Operators of a mobile robot need a housing on its deck for a stop button with a 22 mm barrel, and for three buttons and a display with 16 mm barrels, all on a 180 × 66 mm label panel that faces a person standing at the robot's right. Measured from the deck plate's top and the robot's centreline, a support plate with its upper face at 170 mm height takes M5 screws 100 mm out, 32 and 135 mm ahead of the wheel axle, and carries a handle on M4 screws 110 mm out, 72 mm ahead and 8 mm behind; an aerial with an M6 stem stands 98 mm out and 172 ahead. The column's side is 69 mm from the centreline, and a brace at its side begins 226 mm ahead of the axle. The cabinet's side is 225 mm out and runs in by 6° from 76 mm ahead of the axle, and the cabinet's rear is 36 mm behind the axle; surfaces are wiped down, and 60 are made a year.

This is a deep, closed hood open at the bottom, which suits vacuum-formed ABS with the control holes drilled in a jig afterwards. The wall is drawn at 3 mm. Pulls on the handle go into the support plate, so the skin only has to stand button pushes and hold the aerial.

The roof's underside rests on that plate at 170 mm, so the top is at 173 mm. Toward the operator it falls away at 38° from a knee 135 mm out, which turns the controls to a standing person and leaves a flat long enough for the 66 mm label panel.

Forming asks for the rest. The walls lean in by 3° so that the hood leaves its plug. The upright corners have radii of 20 mm at the foot, which the lean brings down to 11 mm at the top, the knee 30 mm and the roof's edge 9 mm, which limits thinning at corners and makes wiping easy.

The sheet still thins all over. Clamped 50 mm outside the foot, it has 90,000 mm² free and is drawn out to some 199,000 mm², so 3 mm sheet would average only 1.4 mm. Start with 4 mm sheet: if the roof, which meets the plug first, keeps 3 mm, the walls average 1.5 mm, enough for a skin that is pushed on its roof alone. Measure both on the first hood.

The inner wall starts 72 mm out, 3 mm clear of the column, and the front wall 220 mm ahead, 6 mm clear of the brace. Holes are 22.5 and 16.5 mm for the barrels.

CAD program (CadQuery, mm):

```python
"""Console. x = 0 is the robot's centreline, with its right at -x; y = 0 is the wheel axle, with the nose toward -y; z = 0 is the floor.
The deck plate's top is at z = 832, 3 mm under the hood's foot."""

import math
import cadquery as cq

FRONT = (0, -1, 0)
CLEAR = {2.5: 2.9, 3: 3.4, 4: 4.5, 5: 5.5, 6: 6.6}  # ISO 273 medium
HALF_L = 348
SIDE_R = 1500
CAB_HALF, CAB_REAR, CAB_BEND_Y = 225, 36, -76
CAB_SIDE_TURN = 6
DECK_Z = 835
DECK_WALL = 3
DRAFT = 3
CONSOLE_PILLARS = [(-100, -32), (-100, -135)]
CONSOLE_X, CONSOLE_Y, CONSOLE_TOP_Z, CONSOLE_KNEE_X, CONSOLE_SLOPE = -72, -220, 1005, -135, 38
CONSOLE_CORNER_R, CONSOLE_EDGE_R = 20, 9
FASCIA_AT = (-176, -90)
STOP_AT, SCREEN_AT, BUTTON_AT = (-35, 12), (19, -2), [(68, 14), (68, -14), (-77, -16)]
HANDLE_AT, HANDLE_SPAN, AERIAL_AT = (-110, -32), 80, (-98, -172)


def tan(angle):
    return math.tan(math.radians(angle))


def blend(before, corner, after):
    """Start, middle and end of the arc that rounds a corner (x, y, radius)."""
    p, radius = cq.Vector(*corner[:2]), corner[2] if len(corner) > 2 else 0
    if not radius:
        return [(p.x, p.y)]
    a, b = ((cq.Vector(*q[:2]) - p).normalized() for q in (before, after))
    half = a.getAngle(b) / 2
    run = radius / math.tan(half)
    points = [p + a * run, p + (a + b).normalized() * (radius / math.sin(half) - radius), p + b * run]
    return [(q.x, q.y) for q in points]


def outline(work, corners):
    """A closed wire on a workplane through corners (x, y) or (x, y, radius)."""
    turns = [blend(corners[k - 1], c, corners[(k + 1) % len(corners)]) for k, c in enumerate(corners)]
    work = work.moveTo(*turns[0][-1])
    for turn in turns[1:] + turns[:1]:
        work = work.lineTo(*turn[0])
        if len(turn) > 1:
            work = work.threePointArc(turn[1], turn[2])
    return work.close()


def cabinet_line(inset):
    """The cabinet's half width, and the y of its side bend and of its rear."""
    return CAB_HALF - inset, CAB_BEND_Y + inset * tan(CAB_SIDE_TURN / 2), CAB_REAR - inset


def flank_x(y, inset=0):
    """The cabinet's half width on the slanted stretch ahead of its widest place."""
    x, bend_y, _ = cabinet_line(inset)
    return x + (y - bend_y) * tan(CAB_SIDE_TURN)


def console_body(wall, low=DECK_Z):
    """The console's outside, or with a wall the room inside it."""
    inset = wall + (low - DECK_Z) * tan(DRAFT)
    half, bend_y, rear = cabinet_line(inset)
    r, front, top = CONSOLE_CORNER_R - inset, CONSOLE_Y + inset, CONSOLE_TOP_Z - wall
    knee = CONSOLE_KNEE_X + wall * tan(CONSOLE_SLOPE / 2)
    foot = outline(
        cq.Workplane("XY", origin=(0, 0, low)),
        [(-half, rear, r), (-half, bend_y, SIDE_R - inset), (-flank_x(front, inset), front, r),
         (CONSOLE_X - inset, front, r), (CONSOLE_X - inset, rear, r)],
    )
    profile = outline(
        cq.Workplane("XZ"),
        [(0, 0), (0, top), (knee, top, 30 - wall), (knee - 150, top - 150 * tan(CONSOLE_SLOPE)), (knee - 150, 0)],
    )
    body = foot.extrude(CONSOLE_TOP_Z + 5 - low, taper=DRAFT).intersect(profile.extrude(HALF_L, both=True))

    # the roof's outer rim, without the two lines across it at the knee
    return (
        body.faces().filter(lambda f: f.normalAt().z > 0.5)
        .edges().filter(lambda e: abs(e.Center().x - knee) > 20 or abs(e.Center().y - FASCIA_AT[1]) > 60)
        .fillet(CONSOLE_EDGE_R - wall)
    )


SLOPE = cq.Plane(
    origin=(*FASCIA_AT, CONSOLE_TOP_Z + (FASCIA_AT[0] - CONSOLE_KNEE_X) * tan(CONSOLE_SLOPE)),
    xDir=FRONT,
    normal=(-tan(CONSOLE_SLOPE), 0, 1),
)
HANDLE_SCREWS = [(HANDLE_AT[0], HANDLE_AT[1] + y) for y in (-HANDLE_SPAN / 2, HANDLE_SPAN / 2)]

part = console_body(0).cut(console_body(DECK_WALL, DECK_Z - 1))

# control holes
part = part.copyWorkplane(cq.Workplane(SLOPE)).pushPoints([STOP_AT]).hole(22.5, DECK_WALL + 1)
part = part.copyWorkplane(cq.Workplane(SLOPE)).pushPoints([*BUTTON_AT, SCREEN_AT]).hole(16.5, DECK_WALL + 1)

# holes in the flat top
roof = cq.Workplane("XY", origin=(0, 0, CONSOLE_TOP_Z))
part = part.copyWorkplane(roof).pushPoints(CONSOLE_PILLARS).hole(6, DECK_WALL)
part = part.copyWorkplane(roof).pushPoints(HANDLE_SCREWS).hole(CLEAR[4], DECK_WALL)
part = part.copyWorkplane(roof).pushPoints([AERIAL_AT]).hole(6.5, DECK_WALL)

result = part
```
